Design the plate that forms both bumpers of a kit-built robot car, two layers at each end, and also its rear wing. Annual need: 5,000.

Datum: middle hole of the row bolted to the deck; x points outward, y across.

- Deck: 110 mm wide, its edge at x = 5, with 4 mm holes at 10 mm pitch. Six M3.5 screws at x = 0, y = ±10, ±30, ±50.
- Spacers between the two layers, M3: (27, ±47) and (22.5, ±55.5) at the front, (22.5, ±55.5) alone at the rear.
- Bodywork posts: (10, ±40). As a wing, the plate stands on two posts at (0, ±40).
- Tyres occupy the space beyond y = ±61, up to x = -2.8 at the plate's height and x = 0.5 at axle height.
- The bodywork's foremost point is at x = 31. The plate must meet a flat wall before it does, at 0.3 m/s and 1.4 kg.
- Children handle the edges.

Five uses of one outline bring the need to 5,000 a year, which pays for a blanking die. The cut edge is about 945 mm, so 1 mm DC01 needs some 280 kN, a modest press.

The plate reaches x = 39.5, 8.5 mm ahead of the bodywork, with a front edge of 140 mm radius. Its ears widen it to 148.5 mm across their rounded tips and start at x = 4, so they stay clear of the tyres. The part over the deck is 110 mm wide, like the deck.

Two rows of eleven holes continue the kit's grid. They take the deck screws, the posts at (10, ±40) and the wing's posts at (0, ±40). Each ear has two holes for the spacers. Three more holes near the front edge and three slots 4 mm wide give builders further places to bolt to.

The free corners at the neck and ears have 1.5 mm radii. Edges are broken by 0.2 mm under brushes, and the plate is painted.

The model, in CadQuery:

```python
"""End plate."""

from math import atan2, degrees, hypot, sqrt
import cadquery as cq

LEFT, RIGHT = -1, 1
SIDES = (LEFT, RIGHT)
pitch = 10
sheet = 1
hole_d = 4
corner_r = 1.5
edge_break = 0.2  # what the brushes take off the cut edges of the parts that are too large to tumble
deck_rows = 11
deck_w = deck_rows * pitch
tab_rows = 2
body_w = deck_w + 2 * tab_rows * pitch
nose_x, nose_r, nose_half, ear_x = 39.5, 140, 46, 4
nose_holes_x, nose_slot_x, nose_slot_l = 33.5, 25, 45
ear_slot = ((23, 33.5), (13.5, 58.5))
ear_holes = ((27, 47), (22.5, 55.5))


def end_plate_blank():
    """Bumper and wing. The origin is the middle hole of the row that is bolted down."""
    nose_run = sqrt(nose_r**2 - nose_half**2)
    flank_x = nose_x - nose_r + nose_run
    flank = cq.Edge.makeTangentArc(
        cq.Vector(flank_x, nose_half, 0),
        cq.Vector(-nose_half, nose_run, 0),
        cq.Vector(ear_x, body_w / 2, 0),
    )
    mid = flank.positionAt(0.5)
    blank = (
        cq.Workplane("XY")
        .moveTo(flank_x, -nose_half)
        .threePointArc((nose_x, 0), (flank_x, nose_half))
        .threePointArc((mid.x, mid.y), (ear_x, body_w / 2))
        .lineTo(ear_x, deck_w / 2)
        .lineTo(-pitch / 2, deck_w / 2)
        .lineTo(-pitch / 2, -deck_w / 2)
        .lineTo(ear_x, -deck_w / 2)
        .lineTo(ear_x, -body_w / 2)
        .threePointArc((mid.x, -mid.y), (flank_x, -nose_half))
        .close()
        .extrude(sheet)
        .edges("|Z")
        .filter(lambda e: e.Center().x < ear_x + 0.1)
        .fillet(corner_r)
    )
    deck_holes = (
        cq.Workplane("XY")
        .center(pitch / 2, 0)
        .rarray(pitch, pitch, 2, deck_rows)
        .circle(hole_d / 2)
        .extrude(sheet)
    )
    nose_holes = (
        cq.Workplane("XY")
        .center(nose_holes_x, 0)
        .rarray(pitch, pitch, 1, 3)
        .circle(hole_d / 2)
        .extrude(sheet)
    )
    nose_slot = (
        cq.Workplane("XY")
        .center(nose_slot_x, 0)
        .slot2D(nose_slot_l + hole_d, hole_d, 90)
        .extrude(sheet)
    )
    blank = blank.cut(deck_holes).cut(nose_holes).cut(nose_slot)

    (x0, y0), (x1, y1) = ear_slot
    slot_l = hypot(x1 - x0, y1 - y0)
    for side in SIDES:
        slot = (
            cq.Workplane("XY")
            .center((x0 + x1) / 2, side * (y0 + y1) / 2)
            .slot2D(slot_l + hole_d, hole_d, degrees(atan2(side * (y1 - y0), x1 - x0)))
            .extrude(sheet)
        )
        holes = (
            cq.Workplane("XY")
            .pushPoints([(x, side * y) for x, y in ear_holes])
            .circle(hole_d / 2)
            .extrude(sheet)
        )
        blank = blank.cut(slot).cut(holes)
    return blank


part = end_plate_blank()
brushed = True

if brushed:
    part = part.faces("|Z").edges().chamfer(edge_break)

result = part
```
